A slim shaft crosses a robot's wrist and turns the reducer that bends it, with up to 8 N m at 4,100 rpm. Measure from the wrist centre. On one side a pulley with a 12 mm bore and a 4 mm keyway sits from 89.5 to 101.5 mm, and a cover closes the space at 104.8 mm. On the way the shaft runs inside a hollow shaft, in two needle bearings of 12 mm bore with no inner rings, at 22.5 to 36.5 and 73 to 87 mm, and through an oil seal at 18 to 21 mm. On the other side the reducer's input hub lies from 44 to 70 mm; its bore is 12 mm with two flats 10 mm apart. The hub has its own thrust bearing and must be fixed to the shaft without play along it. 800 are built each year.

Needles run directly on this shaft, so it needs a hard, ground surface under both bearings. Ready-made 12 mm ground shafting has that. I face it to 173.5 mm, groove it and tap one end, and leave the needles' running surface as bought. Such shafting is ground in through-feed, which can leave a fine spiral that pumps oil past the seal. So I plunge-grind the seal's track, from 17 to 21 mm; that takes some 0.02 mm off the diameter, which the model leaves out. The peak torque gives 24 MPa of shear in the full section, so the diameter is ample.

At the reducer end I mill two flats 10 mm apart, 25.7 mm long. They drive the hub, and their ends form a shoulder for it. The shaft stops 0.3 mm inside the hub's outer face, so an M5 screw and washer in the end clamp the hub and not the shaft.

At the other end a seat for a 4 x 4 x 10 mm key drives the pulley, and circlip grooves on both sides hold it. The shaft ends 1 mm short of the cover.

The model, in CadQuery:

```python
"""A5 input shaft."""

import math
import cadquery as cq

KEY_FIT = 0.02  # undersize of a keyseat, P9
PITCH = {5: 0.8}
TAP_DRILL = {5: 4.2}
DRILL_POINT = 140
SWIVEL_SIDES = (-58, 50)
WAVE_HUB = (-6, 20)
SLIM_D = 12
CIRCLIP = {12: (11.5, 1, 1.1, 17)}  # DIN 471: groove, clip, groove's width, outside
SHORT_KEY = 10
SLIM_KEY, SLIM_KEY_SUNK = (4, 4), 2.5  # DIN 6885-1
WRIST_PULLEY = (48, 11, 1)  # teeth, their width, the flange's thickness
A5_PULLEY_AT, FLATS = 89.5, {SLIM_D: 10}

NARROW = sum(WRIST_PULLEY[1:])
A5_INPUT_END = -(SWIVEL_SIDES[1] + WAVE_HUB[1] - 0.3)
FLATS_END = -(SWIVEL_SIDES[1] + WAVE_HUB[0])
SHAFT_END = A5_PULLEY_AT + NARROW + 2.3


def groove(shaft, face, side):
    """The ring that a circlip groove beside a face takes away."""
    bottom, _, width, _ = CIRCLIP[shaft]
    return (
        cq.Workplane("XY", origin=(0, 0, min(face, face + side * width)))
        .circle(shaft / 2 + 1)
        .circle(bottom / 2)
        .extrude(width)
    )


def keyseat(shaft, middle, length, width, sunk):
    """A round-ended slot in the shaft's +X side."""
    return (
        cq.Workplane("YZ", origin=(shaft / 2 - sunk, 0, middle))
        .slot2D(length - KEY_FIT, width - KEY_FIT, 90)
        .extrude(sunk + 1)
    )


def tapped_hole(d, depth):
    """A blind tapped hole, up from the shaft's lower end."""
    core, deep = TAP_DRILL[d], depth + 3 * PITCH[d]
    tip = deep + core / 2 / math.tan(math.radians(DRILL_POINT / 2))
    return (
        cq.Workplane("XZ", origin=(0, 0, A5_INPUT_END))
        .polyline([
            (0, -0.5), (d / 2, -0.5), (d / 2, depth),
            (core / 2, depth), (core / 2, deep), (0, tip),
        ])
        .close()
        .revolve(360, (0, 0), (0, 1))
    )


def make_a5_input_shaft():
    """Runs through the swivel housing to the A5 gear."""
    flats = (
        cq.Workplane("XY", origin=(0, 0, A5_INPUT_END))
        .pushPoints([(side * (FLATS[SLIM_D] / 2 + 5), 0) for side in (-1, 1)])
        .rect(10, 2 * SLIM_D)
        .extrude(FLATS_END - A5_INPUT_END)
    )
    return (
        cq.Workplane("XY", origin=(0, 0, A5_INPUT_END))
        .circle(SLIM_D / 2)
        .extrude(SHAFT_END - A5_INPUT_END)
        .faces("<Z").chamfer(0.8)
        .faces(">Z").chamfer(0.3)
        .cut(groove(SLIM_D, A5_PULLEY_AT, -1))
        .cut(groove(SLIM_D, A5_PULLEY_AT + NARROW, 1))
        .cut(keyseat(SLIM_D, A5_PULLEY_AT + NARROW / 2, SHORT_KEY, SLIM_KEY[0], SLIM_KEY_SUNK))
        .cut(flats)
        .cut(tapped_hole(5, 11))
    )


result = make_a5_input_shaft()
```
